Holds a robot's battery from sliding endways on the floor plate.
- Battery: 260 long, 160 wide, 110 high, 6 kg, lying flat across the robot. It lifts out upward.
- A separate strap over its middle holds it down and stops it front and back. The strap's feet are screwed into M5 threads in the plate at ±18 along the battery and ±97 across, from the battery's centre. This piece lies between battery and plate, and the strap's feet stand on it.
- Foam pads, 50 x 100 and squeezed to 3.5 thick, go between the battery's ends and this piece, centred 30 up.
- Endways load: 60 N, the battery's own weight.
- The wheel springs start 142 from the centre at both ends; stay within 140.
- Weight is welcome this low in the robot. One each, 25 a year.

A shallow U does this: a base under the battery and a lip at each end. Since weight is welcome here, I use 1.52 mm mild steel, laser cut, bent twice and zinc plated.

Between the lips there are 260 + 2 x 3.5 = 267 mm, which squeezes both pads as wanted. Outside it measures 270 mm and stays clear of the springs. The lips are 60 mm high, so they back the pads fully and the battery still lifts straight out.

The base is 216 mm across, wider than the battery, so it reaches under the strap's feet. Four 5.5 mm holes match the strap's screws, and the same screws hold both pieces. That leaves 11 mm from the holes' centres to the edge.

With 60 N on one lip, 30 mm up, the bend sees 1.8 N m over 216 mm of width: about 22 MPa.

CAD program (CadQuery, mm):

```python
"""Battery cradle."""

import cadquery as cq

CLEAR = {3: 3.4, 4: 4.5, 5: 5.5, 6: 6.6, 8: 9}
THIN = 1.52
SHEET = 3.04
PLATE = 4.76
BEND_R = {THIN: 2, SHEET: 4, PLATE: 6}


def corners(x, y, about=(0, 0)):
    return [(about[0] + a * x, about[1] + b * y) for b in (-1, 1) for a in (1, -1)]


BATTERY = (260, 160, 110)
STRAP_FOOT = 108
CRADLE_LIP_H = 60
PAD_GAP = 3.5
STRAP_SCREWS = corners(18, 97)
CRADLE_LIP_X = BATTERY[0] / 2 + PAD_GAP + THIN


def trough(half_width, radius):
    """A block as long as the cradle, standing on z = 0, its two long bottom edges rounded."""
    return (
        cq.Workplane("XY")
        .box(2 * STRAP_FOOT, 2 * half_width, CRADLE_LIP_H, centered=(True, True, False))
        .edges("|X and <Z")
        .fillet(radius)
    )


result = (
    trough(CRADLE_LIP_X, BEND_R[THIN] + THIN)
    .cut(trough(CRADLE_LIP_X - THIN, BEND_R[THIN]).translate((0, 0, THIN)))
    .faces("<Z")
    .workplane(origin=(0, 0, 0))
    .pushPoints([(y, x) for x, y in STRAP_SCREWS])
    .hole(CLEAR[5])
)
```
